The torch of a welding robot is live, and the arm behind it must not be. This piece sits between the arm's flat mounting face, 52 mm across, and the torch bracket, 46 mm wide; they may stand up to 20 mm apart. Four 11 mm wells for the mount's own screws open into the arm's face, on a 40 mm circle at 45, 135, 225 and 315°. Four M5 screws on a 30 mm circle, at 0, 90, 180 and 270°, clamp all three together. They wear insulating sleeves 6.8 mm in diameter that reach 8 mm in from the torch side. On an 18 mm circle, two 4 mm pins stand 5 mm proud of the arm at 45 and 225°, and two of the bracket at −45 and 135°. The joint sees up to 23 N·m of twist and 37 N·m of bending, near the arc's heat. 100 a year.

It must insulate, stay stiff under clamped screws and tolerate warmth, so I choose phenolic laminate over a softer thermoplastic that would creep. A disc 46 mm in diameter is faced from rod to 13 mm, then drilled and reamed.

Four 7 mm holes take the sleeved screws and leave 4.5 mm to the rim. At about 5 kN each, the screws hold 4 x 5,000 x 0.15 x 0.015 = 45 N·m by friction, so the 23 N·m never reaches the pins. The clamping pressure is up to about 17 MPa, on the arm's side.

The pin holes are blind, 5.5 mm deep plus the drill's point, or 6.7 mm in all. Two such holes in line would break into each other in 13 mm. The pins of the two sides lie a quarter turn apart, so solid laminate stays between them.

The model, in build123d:

```python
"""Insulator. The arm's mounting face is at z = 165 and the torch bracket's at z = 178."""

import math
from typing import NamedTuple
from build123d import *

PITCH = {3: 0.5, 4: 0.7, 5: 0.8, 6: 1, 8: 1.25, 10: 1.5, 12: 1, 16: 2, 30: 1.5, 36: 1.5}  # M12, M30 and M36 are fine threads
LEAD_IN = 0.5  # chamfer at the mouth of every seat


def up(z, x=0, y=0):
    return Plane((x, y, z), (1, 0, 0), (0, 0, 1))


def down(z, x=0, y=0):
    return Plane((x, y, z), (1, 0, 0), (0, 0, -1))


def radial(radius, angle):
    return radius * math.cos(math.radians(angle)), radius * math.sin(math.radians(angle))


def ring(circle, count, start=0):
    return [radial(circle / 2, start + 360 * k / count) for k in range(count)]


def grid(along, across):
    return [(i * along / 2, j * across / 2) for i, j in ((-1, -1), (1, -1), (1, 1), (-1, 1))]


class Cut(NamedTuple):
    """Holes or pockets in a face whose normal points out of the metal."""

    name: str
    kind: str  # drill (through), notch (in an edge), tap (blind), tap through, sink (flat counterbore), ream (through), dowel (blind, reamed), mill, ring (round a boss), seat (a fit, with lead-in)
    face: Plane
    at: list
    size: float | tuple  # a diameter, or length, width and corner radius
    depth: float
    over: float = 0  # metal above the face that goes too
    cored: float = 0  # diameter that is open already, or of the boss


def cutter(cut):
    """The room that one hole or pocket takes, on the z axis."""
    if isinstance(cut.size, tuple):
        length, width, corner = cut.size
        shape = outline([(x, y, corner) for x, y in grid(length, width)], z=-cut.depth)
        return Solid.extrude(Face(shape), (0, 0, cut.depth + cut.over))
    r = cut.size / 2
    wall = [(r, cut.over), (r, -cut.depth)]
    if cut.kind == "seat":
        wall = [(r + LEAD_IN, 0), (r, -LEAD_IN), wall[1]]
    if cut.kind == "tap":
        pitch = PITCH[cut.size]
        wall += [(r - pitch / 2, -cut.depth), (r - pitch / 2, -cut.depth - 2.5 * pitch)]
    inner, point = cut.cored / 2 * (cut.kind == "ring"), 0.3 * cut.size * (cut.kind == "dowel")
    return spun([(inner, wall[0][1]), *wall, (inner, wall[-1][1] - point)])


def places(cut, lift=0):
    return [cut.face.location * Pos(x, y, lift) for x, y in cut.at]


def machine(*cuts):
    """Takes the holes and pockets out of the part that is being built."""
    for cut in cuts:
        tool = cutter(cut)
        add([tool.moved(place) for place in places(cut)], mode=Mode.SUBTRACT)


def outline(corners, inset=0.0, z=0.0):
    """A closed wire through corners (x, y, radius), counter-clockwise, set in by inset."""
    points = [Vector(c[0], c[1], z) for c in corners]
    edges, ends = [], []
    for k, corner in enumerate(corners):
        a, b = (points[k] - points[k - 1]).normalized(), (points[(k + 1) % len(points)] - points[k]).normalized()
        turn = math.atan2(a.cross(b).Z, a.dot(b))
        inward = Vector(-a.Y - b.Y, a.X + b.X).normalized()
        tip = points[k] + inward * inset / math.cos(turn / 2)
        radius = corner[2] - math.copysign(1, turn) * inset if len(corner) > 2 and corner[2] else 0
        reach = radius * abs(math.tan(turn / 2))
        ends.append((tip - a * reach, tip + inward * math.copysign(radius, turn) * (1 / math.cos(turn / 2) - 1), tip + b * reach))
    for (start, middle, end), after in zip(ends, ends[1:] + ends[:1]):
        if (end - start).length > 1e-6:
            edges.append(Edge.make_three_point_arc(start, middle, end))
        if (after[0] - end).length > 1e-6:
            edges.append(Edge.make_line(end, after[0]))
    return Wire(edges)


def spun(profile, face=Plane.XY):
    """The profile (radius, height, corner radius) turned about the face's normal."""
    return Solid.revolve(Face(Plane.XZ * outline(profile)), 360, Axis.Z).moved(face.location)


MOUNT_END = 165
INSULATOR_D = 46
INSULATOR_T = 13
BRACKET_FROM = MOUNT_END + INSULATOR_T
MOUNT_SCREWS = Cut("bracket", "tap through", up(MOUNT_END), ring(30, 4), 5, 15)
INSULATOR_PROFILE = ([(INSULATOR_D / 2, MOUNT_END), (INSULATOR_D / 2, BRACKET_FROM)], [])
SLEEVE_D = 7
DOWEL_CIRCLE = 18  # inside the wells of the mount's own screws, which leaves each hole a wall of 3.5
MOUNT_DOWELS = Cut("dowels", "dowel", up(MOUNT_END), ring(DOWEL_CIRCLE, 2, 45), 4, 5)  # a quarter turn from the bracket's, so that no metal bridges the insulator
INSULATOR_CUTS = [
    Cut("screws", "drill", up(BRACKET_FROM), MOUNT_SCREWS.at, SLEEVE_D, INSULATOR_T),
    *(MOUNT_DOWELS._replace(face=face, at=ring(DOWEL_CIRCLE, 2, -45), depth=5.5) for face in (down(MOUNT_END), up(BRACKET_FROM))),
]
piece = INSULATOR_PROFILE
cuts = INSULATOR_CUTS

outer, inner = piece
with BuildPart() as part:
    with BuildSketch(Plane.XZ):
        Polygon(*outer, *(inner[::-1] or [(0, outer[-1][1]), (0, outer[0][1])]), align=None)
    revolve(axis=Axis.Z)
    machine(*cuts)

result = part.part
```
